This is the bottom and stand of an egg-shaped quadcopter; heights are from the floor, in mm.

Outside: ellipsoid 50 across, 64 tall, centred at 36, where a 0.9 upper skin meets it. That shell's two posts, 2.8 across with 1.1 holes, end at 18, 9.5 left and right of the axis.

Four arms, 8.2 wide at the tip, fold in at 45, 135, 225 and 315°. Their inner edges come to 12.9 out along the slot at 12.3 and may go 0.5° further, about hinges at 56.2. Their propellers' blades pass through the slots.

On the axis, a latch with a 5.0 round cup and fingers toward the arms slides from 9.8 to 8.0, over a 3.0 spring that stands at 6.6 with 5.5 N.

A 15 × 7.5 cell, centred 17.6 behind the axis, ends at 23.5, on a 2 mm foam pad squeezed to 1.35; a 0.8 WiFi board, 19 ahead, at 22. A 5.9 camera neck sits in front at 36, its 6.4 square housing 21.15 to 23.65 ahead.

Top load 30 N; indoors; 100,000 a year.

The 30 N press leaves through the feet, so I start there. Four fins, 1.3 mm thick, stand between the slots with their toes 37 mm apart. With 7.5 N at a toe's edge, 3.5 mm off the middle of its 1.8 mm neck, 26 N mm on 0.74 mm³ is about 35 MPa. That is near ABS's limit, so it needs a test.

It is moulded in one piece, parted at the waist, with slides for the hollows above the toes. The base is 1 mm thick and carries a seat for the spring. Four upright guides between the fingers have sloping tops, which centre the latch as the shell closes.

Two small ribs in each slot stop the arm half a degree past flush, so its catch has room to rise. Screws go up through wells into the two posts. Eight tabs reach 1.5 mm inside the upper skin and stiffen the joint.

The part in CadQuery (millimetres):

```python
"""Lower shell."""

import math
import cadquery as cq

EGG_R, EGG_H, WAIST = 25, 32, 36
SKIN, WALL, RIB = 0.9, 1.0, 0.9  # of the egg's skin, of the base and under the screws' heads, of ribs
FINE_DRAFT = 0.6
ROOT = 0.25  # ribs and bosses end this far under the skin
BASE_Z = 5.6
CAP_Z = 57.7
SEAM = 0.25
BASE_RING_R, BASE_RING_H = 7.4, 0.5
MARK_U, MARK_D, MARK_H = 4.5, 1.2, 0.3  # pips under the base point to the arms that take the pipped B propellers
FRONT, REAR = 270, 90
ARMS = {"front left": (315, "A", 78), "front right": (225, "B", 98), "rear left": (45, "B", 108), "rear right": (135, "A", 72)}  # slot, propeller, its angle to the arm
SLOTS = [slot for slot, _, _ in ARMS.values()]
SLOT_Z = 9.6
SLOT_HALF, SLOT_HALF_TOP, SLOT_HALF_LOW = 4.75, 4.5, 4.35
SLOT_EASE = 0.4  # the slots' outer edges are eased for the blades
LOWER_EDGE = [(19.3, WAIST), (17.7, 30), (14.7, 23.5), (11.8, 18.3), (10.6, 16)]
GUARD_U = 13.4  # the rear lobe's walls reach further in: they seat the cell and keep the blades off it
BEVEL_V, BEVEL_RAKE = 5.35, 1.6  # the walls' inner edges are bevelled, and steer a blade that has turned back into its slot
STOP_U, STOP_V, STOP_Z = 12.9, 3.1, 12.3  # the folded arm's tip, and the ribs that it meets
OVERFOLD = 0.5  # degrees that an arm can be pushed in past flush, so that its catch has room to rise
FOOT_T = 1.3
FOOT_OUTER = [(17.5, 13), (16.3, 8), (15.6, 4.2), (16.1, 2.1), (17.2, 1.1), (18.5, 0.6)]
FOOT_INNER = [(14.7, 0), (13.6, 3.4), (11.3, 7.4)]
HINGE_Z = 56.2
TUB_U = 11.5
SCREW_CLEAR = 1.6
SCREW_WELL = 3.0
POST_X, POST_D, POST_Z, POST_SOCKET = 9.5, 2.8, 18, 1.0
BOSS_D = SCREW_WELL + 2 * RIB
TAB_ANGLE = 20
TAB_R = 22.8
TAB_H = 1.5
STROKE, OVERRUN = 1.4, 0.4  # the latch's stroke, and its spare travel down to the spring's seat
SLIDER_Z = 9.8
CUP_R = 2.5
SPRING_D = 3.0
SPRING_Z = BASE_Z + WALL
GUIDE_R, GUIDE_Z, GUIDE_LEAD = 4.4, 14, 2  # their sloping tops centre the slider and turn its fingers into line
NECK_D = 5.9
CAMERA_W = 6.4
CAMERA_T = 2.5
CAMERA_Y = 23.65
CELL_L = 25
CELL_Z = WAIST - CELL_L / 2
CELL_RIB_PITCH = 3
PAD_T = 2
PAD_SQUEEZE = 0.65
PAD_FITTED = PAD_T - PAD_SQUEEZE
END_PAD_L = 5
END_PAD_Y = 17.4
WIFI_T = 0.8
WIFI_Y = 19
WIFI_Z = 22
WIFI_GRIP = 2.5
BEYOND = EGG_R + 2
DIAGONAL = cq.Plane(origin=(0, 0, 0), xDir=(1, 1, 0), normal=(1, -1, 0))


def lean(depth, angle):
    return abs(depth) * math.tan(math.radians(angle))


def egg_u(z, inset=0.0, v=0.0):
    """How far out the skin, or a surface `inset` under it, lies at height z and v across."""
    return math.sqrt((EGG_R - inset) ** 2 * (1 - ((z - WAIST) / (EGG_H - inset)) ** 2) - v ** 2)


def polar(r, angle):
    return r * math.cos(math.radians(angle)), r * math.sin(math.radians(angle))


def mirrored(half):
    """A section that is the same on both sides of v = 0."""
    return half + [(-v, z) for v, z in reversed(half)]


def turned(part, *angles):
    """Copies of a part, each turned about the egg's axis."""
    return cq.Workplane().add([part.val().rotate((0, 0, 0), (0, 0, 1), angle) for angle in angles])


def egg(inset=0.0):
    return (
        cq.Workplane(DIAGONAL)
        .moveTo(0, WAIST - EGG_H + inset)
        .ellipseArc(EGG_R - inset, EGG_H - inset, -90, 90)
        .close()
        .revolve(360, (0, 0, 0), (0, 1, 0))
    )


def layer(z0, z1):
    return cq.Workplane("XY", origin=(0, 0, z0)).box(4 * EGG_R, 4 * EGG_R, z1 - z0, centered=(True, True, False))


def skin(z0, z1):
    """The egg's wall between two heights."""
    return egg().cut(egg(SKIN)).intersect(layer(z0, z1))


def boss(x, y, d, tip, root, angle=FINE_DRAFT):
    """A round boss or core pin that is d across at its tip and grows by its draft toward its root."""
    grown = d / 2 + lean(root - tip, angle)
    low, high = (d / 2, grown) if tip < root else (grown, d / 2)
    return cq.Workplane(obj=cq.Solid.makeCone(low, high, abs(root - tip), cq.Vector(x, y, min(tip, root)), cq.Vector(0, 0, 1)))


def along_u(section, u0, u1):
    """A section (v, z) drawn out along a slot."""
    return cq.Workplane("YZ", origin=(u0, 0, 0)).polyline(section).close().extrude(u1 - u0)


def along_v(outline, v0, v1, rake=0):
    """An outline (u, z) drawn out across a slot; a list within it is a smooth curve. With a rake it runs outward from v1 on."""
    runs = [item if isinstance(item, list) else [item] for item in outline]
    path = cq.Workplane("XZ", origin=(0, v1, 0))
    for k, run in enumerate(runs):
        path = path.lineTo(*run[0]) if k else path.moveTo(*run[0])
        if len(run) > 1:
            path = path.spline(run[1:], includeCurrent=True)
    wire = path.close().val()
    return cq.Workplane(obj=cq.Solid.extrudeLinear(wire, [], cq.Vector(rake * (v1 - v0), v0 - v1, 0)))


def web(outline, section):
    """An upright rib or wall: its outline seen from the side, and its drafted section."""
    return along_v(outline, -EGG_R, EGG_R).intersect(along_u(section, 0, BEYOND + 1))


def rib_section(v, tip, root, thick=RIB):
    grown = thick / 2 + lean(root - tip, FINE_DRAFT)
    return [(v - thick / 2, tip), (v + thick / 2, tip), (v + grown, root), (v - grown, root)]


def slot_half(z):
    end, half = (CAP_Z, SLOT_HALF_TOP) if z > WAIST else (SLOT_Z, SLOT_HALF_LOW)
    return SLOT_HALF + (half - SLOT_HALF) * (z - WAIST) / (end - WAIST)


def slot_cut(end):
    """The slot through one shell's skin, from the waist to the height `end`."""
    start = WAIST - math.copysign(1, end - WAIST)
    half = [(SLOT_HALF + (slot_half(end) - SLOT_HALF) * (z - WAIST) / (end - WAIST), z) for z in (start, end)]
    return along_u(mirrored(half), TUB_U - 0.5, BEYOND)


def wall_back(z):
    return SLOT_HALF + RIB + lean(z - WAIST, FINE_DRAFT)


def slot_wall(edge, closing, end, bevel_end):
    """A wall that flanks a slot, from the waist to the height `end`; its inner edge is bevelled as far as `bevel_end`."""
    start, far_v = WAIST - math.copysign(1, end - WAIST), BEVEL_V + 1
    bevel = [(u - BEVEL_RAKE * (far_v - BEVEL_V), z) for u, z in edge]
    wall = web([edge, *closing], [(SLOT_HALF, WAIST), (wall_back(WAIST), WAIST), (wall_back(end), end), (slot_half(end), end)])
    return wall.cut(along_v([bevel, (bevel[-1][0] - 0.1, bevel_end), (0, bevel_end), (0, start), (bevel[0][0], start)], SLOT_HALF_LOW - 0.5, far_v, BEVEL_RAKE))


def slot_walls(edge, guard_edge, closing, end, bevel_end):
    """The eight walls; the two of the rear lobe have an edge of their own."""
    plain, guard = (slot_wall(line, closing, end, bevel_end) for line in (edge, guard_edge))
    walls = cq.Workplane()
    for slot in SLOTS:
        for side in (1, -1):
            wall = guard if slot + 45 * side == REAR else plain
            walls.add(turned(wall if side > 0 else wall.mirror("XZ"), slot))
    return walls


def slot_eases(start, end):
    """What is taken off the outer edges of the eight slot walls between two heights."""
    sections = []
    for z in (start + (end - start) * k / 6 for k in range(7)):
        near, far = slot_half(z) - SLOT_EASE, slot_half(z) + 2 * SLOT_EASE
        corners = [(egg_u(z, 2 * SLOT_EASE, near), near), (egg_u(z, -SLOT_EASE, near), near), (egg_u(z, -SLOT_EASE, far), far)]
        sections.append(cq.Wire.makePolygon([cq.Vector(u, v, z) for u, v in corners], close=True))
    ease = cq.Workplane(obj=cq.Solid.makeLoft(sections))
    return turned(ease, *SLOTS).add(turned(ease.mirror("XZ"), *SLOTS))


def seam(z):
    """The fine groove that marks a joint of the skin."""
    return cq.Workplane(DIAGONAL).moveTo(egg_u(z), z).polygon(4, 2 * SEAM).revolve(360, (0, 0, 0), (0, 1, 0))


def bezel_seat():
    return cq.Workplane("XZ", origin=(0, 0.5 - CAMERA_Y, WAIST)).circle(NECK_D / 2 + 0.08).extrude(BEYOND - CAMERA_Y)


def cell_stop(face, root):
    """A comb of ribs that takes the pad on one end of the cell."""
    inner = END_PAD_Y - END_PAD_L / 2
    back = inner - lean(root - face, FINE_DRAFT)
    comb = web([(inner, face), (inner + RIB, face), (2 * inner + RIB - back, root), (back, root)], rib_section(0, face, root, 2 * CELL_RIB_PITCH + RIB))
    for k in (-1, 0, 1):
        comb = comb.union(web([(inner + 0.3, face), (BEYOND, face), (BEYOND, root), (inner + 0.3, root)], rib_section(k * CELL_RIB_PITCH, face, root)))
    return turned(comb, REAR)


def waist_tab():
    """A rib on the inside of the skin that rises past the waist, with a lead-in for the other shell's rim."""
    tab_out = EGG_R - SKIN - 0.12
    return web([(TAB_R - 0.2, WAIST - 11), (TAB_R, WAIST + TAB_H), (tab_out - 0.4, WAIST + TAB_H), (tab_out, WAIST + TAB_H - 0.5), (tab_out, WAIST),
                (EGG_R - SKIN / 2, WAIST), (EGG_R - SKIN / 2 - 0.3, WAIST - 6)], rib_section(0, WAIST + TAB_H, WAIST - 11))


def foot():
    toe, top = FOOT_OUTER[-1][0], FOOT_OUTER[0][1]
    return web([FOOT_OUTER, (toe, 0), FOOT_INNER, (FOOT_INNER[-1][0], top)], rib_section(0, 0, top, FOOT_T)).cut(egg(SKIN / 2))


heel, camera_rib_top, camera_back = LOWER_EDGE[-1], WAIST - 1, CAMERA_Y - CAMERA_T
stop_u, notch_top, notch_half = STOP_U - lean(HINGE_Z - STOP_Z, OVERFOLD), WIFI_Z + WIFI_GRIP, WIFI_T / 2 + 0.1
wifi_notch = [(WIFI_Y + u, z) for u, z in mirrored([(-notch_half - 0.55, notch_top), (-notch_half - 0.05, notch_top - 1), (-notch_half, WIFI_Z)])]
lobes = [slot + 45 for slot in SLOTS]

inside = cell_stop(CELL_Z - PAD_FITTED, BASE_Z).union(
    slot_walls(LOWER_EDGE, [(GUARD_U, WAIST), heel], [(heel[0] - 0.2, BASE_Z), (BEYOND, BASE_Z), (BEYOND, WAIST)], BASE_Z, STOP_Z)
)
for side in (1, -1):
    # Stops for the arms' tips
    stop = web([(stop_u - RIB, STOP_Z), (stop_u, STOP_Z), (stop_u, BASE_Z), (stop_u - RIB - 0.1, BASE_Z)], rib_section(side * (STOP_V + RIB), STOP_Z, BASE_Z, 2 * RIB))
    inside = inside.union(turned(stop, *SLOTS))
    # Cradle for the WiFi board and the camera
    cradle = web([(WIFI_Y - 1.9, BASE_Z), (WIFI_Y - 1.7, notch_top), *wifi_notch, (camera_back - 0.5, notch_top),
                  (camera_back, camera_rib_top), (BEYOND, camera_rib_top), (BEYOND, BASE_Z)],
                 rib_section(side * (CAMERA_W + RIB + 0.2) / 2, camera_rib_top, BASE_Z))
    inside = inside.union(turned(cradle, FRONT))
    inside = inside.union(boss(side * POST_X, 0, BOSS_D, POST_Z + POST_SOCKET, BASE_Z + 0.5))
inside = inside.intersect(egg(ROOT))

shell = skin(BASE_Z, WAIST).cut(turned(slot_cut(SLOT_Z), *SLOTS))
# Flat base with its ring
shell = shell.union(egg(ROOT).intersect(layer(BASE_Z, SPRING_Z)))
ring = (
    cq.Workplane("XY", origin=(0, 0, BASE_Z))
    .circle(BASE_RING_R)
    .circle(BASE_RING_R - 1.4)
    .extrude(-BASE_RING_H)
    .faces("<Z")
    .edges()
    .fillet(BASE_RING_H - 0.1)
)
shell = shell.union(ring)
for slot, hand, _ in ARMS.values():
    if hand == "B":
        shell = shell.union(boss(*polar(MARK_U, slot), MARK_D, BASE_Z - MARK_H, BASE_Z, 30))
shell = shell.union(inside)
shell = shell.union(turned(foot(), *lobes))
# Tabs that locate the upper shell
shell = shell.union(turned(waist_tab(), *[lobe + side * TAB_ANGLE for lobe in lobes for side in (1, -1)]))
# Seat for the latch spring, and four guides for the slider
shell = shell.union(boss(0, 0, 2 * CUP_R + 0.6, SLIDER_Z - STROKE - OVERRUN, SPRING_Z))
shell = shell.cut(boss(0, 0, SPRING_D + 0.3, SPRING_Z, SLIDER_Z))
guide = web([(CUP_R + 0.1, SPRING_Z), (CUP_R + 0.17, GUIDE_Z - GUIDE_LEAD), (GUIDE_R - 0.6, GUIDE_Z), (GUIDE_R - 0.1, GUIDE_Z), (GUIDE_R, SPRING_Z)], rib_section(0, GUIDE_Z, SPRING_Z))
shell = shell.union(turned(guide, *lobes))
# Wells for the base screws, and sockets for the posts
for x in (POST_X, -POST_X):
    shell = (
        shell.cut(boss(x, 0, SCREW_WELL, POST_Z - WALL, BASE_Z - 1))
        .cut(boss(x, 0, SCREW_CLEAR, POST_Z, POST_Z - WALL))
        .cut(boss(x, 0, POST_D + 0.1, POST_Z, POST_Z + POST_SOCKET, 8))
    )
shell = shell.cut(slot_eases(WAIST + 0.1, STOP_Z))
shell = shell.cut(bezel_seat()).cut(seam(WAIST))

result = shell
```
